- Side wall for a drone's motor mount, one on each side. Two speed controllers inside need cooling air, and fingers and twigs must stay out.
- Datum: the rotor's axis at the mount's mid height; x runs outward along the arm.
- It lies against the edges of two plates whose outer faces are 42 apart. The edges follow R38 round the axis, then run straight, closing in by 15° toward the body and by 30° toward the tip.
- Inner end: two M3 threads in a solid block, at x −59, z ±10, square to the flank. The plates' straight edge ends at x −64.
- Outer end: a nylon bumper from x 44.2 has a slot 1.4 wide, which takes a tip as far as x 47.
- Rain may enter but must drain. No load except knocks.
- 480 a year.

This is a thin curved wall with many openings, so it is cut flat by laser and then rolled to the plates' R38. The slots cost only seconds of cutting. 5052-H32 sheet forms cold and stands rain. At 1 mm it enters the bumper's 1.4 mm slot freely.

The flat strip is about 118 mm long and 42 mm high, so it covers both plates' edges and closes the mount from face to face.

Sixteen upright slots, each 10 × 3.2 mm, stand in two rows at 9 mm pitch. They open about 480 mm² to the air, and 3.2 mm keeps fingers out.

The tip tucks about 3 mm into the bumper, which holds that end without screws. Two 3.4 mm holes at the inner end take the M3 screws, so two screws free the whole guard. Slots and holes are the same above and below mid height, so one part turned over serves the other side.

The part in CadQuery (millimetres):

```python
"""Guard."""

from math import cos, radians, sin
import cadquery as cq

CLEAR = {3: 3.4, 4: 4.5, 5: 5.5}
MOUNT_H = 42
MOUNT_R = 38
MOUNT_BACK = -64
BACK_TAPER, TIP_TAPER = 15, 30
GUARD_T, GUARD_TIP, GUARD_SCREW_X, GUARD_SCREW_Z = 1, 47, -59, 10
VENT, VENT_PITCH, VENT_Z, VENT_STEPS = (10, 3.2), 9, 9, range(-4, 4)
SIDES = (1, -1)


def flank(x, taper):
    """Half width of the motor mount on a straight flank."""
    return (MOUNT_R - abs(x) * sin(radians(taper))) / cos(radians(taper))


def mount_side(tip, grow=0):
    """One side of the motor mount: back end, start, middle and end of the bow, tip end."""
    back, front = (cq.Vector(s * sin(radians(a)), cos(radians(a))) for s, a in ((-1, BACK_TAPER), (1, TIP_TAPER)))
    r = MOUNT_R + grow
    return [
        cq.Vector(MOUNT_BACK, flank(MOUNT_BACK, BACK_TAPER)) + back * grow,
        back * r,
        cq.Vector(0, r),
        front * r,
        cq.Vector(tip, flank(tip, TIP_TAPER)) + front * grow,
    ]


def between_sides(one, other):
    return (
        cq.Workplane("XY")
        .moveTo(one[0].x, one[0].y)
        .lineTo(one[1].x, one[1].y)
        .threePointArc(one[2], one[3])
        .lineTo(one[4].x, one[4].y)
        .lineTo(other[4].x, other[4].y)
        .lineTo(other[3].x, other[3].y)
        .threePointArc(other[2], other[1])
        .lineTo(other[0].x, other[0].y)
        .close()
    )


def on_guard(s, z):
    """The place on the guard's inner face, s along it from the rotor axis."""
    bow = max(-radians(BACK_TAPER), min(radians(TIP_TAPER), s / MOUNT_R))
    normal, along = cq.Vector(sin(bow), cos(bow)), cq.Vector(cos(bow), -sin(bow))
    origin = normal * MOUNT_R + along * (s - bow * MOUNT_R) + cq.Vector(0, 0, z)
    return cq.Plane(origin=origin, xDir=cq.Vector(0, 0, 1), normal=normal)


def guard_run(x):
    """How far along the guard a point on a straight flank lies."""
    bow = radians(TIP_TAPER if x > 0 else -BACK_TAPER)
    return bow * MOUNT_R + (x - MOUNT_R * sin(bow)) / cos(bow)


GUARD_SCREWS = [on_guard(guard_run(GUARD_SCREW_X), s * GUARD_SCREW_Z) for s in SIDES]

guard = between_sides(mount_side(GUARD_TIP), mount_side(GUARD_TIP, GUARD_T)).extrude(MOUNT_H / 2, both=True)
for k in VENT_STEPS:
    for s in SIDES:
        vent = cq.Workplane(on_guard(k * VENT_PITCH, s * VENT_Z)).slot2D(*VENT)
        guard = guard.cut(vent.extrude(2 * GUARD_T, both=True))
for place in GUARD_SCREWS:
    guard = guard.cut(cq.Workplane(place).circle(CLEAR[3] / 2).extrude(2 * GUARD_T, both=True))

result = guard
```
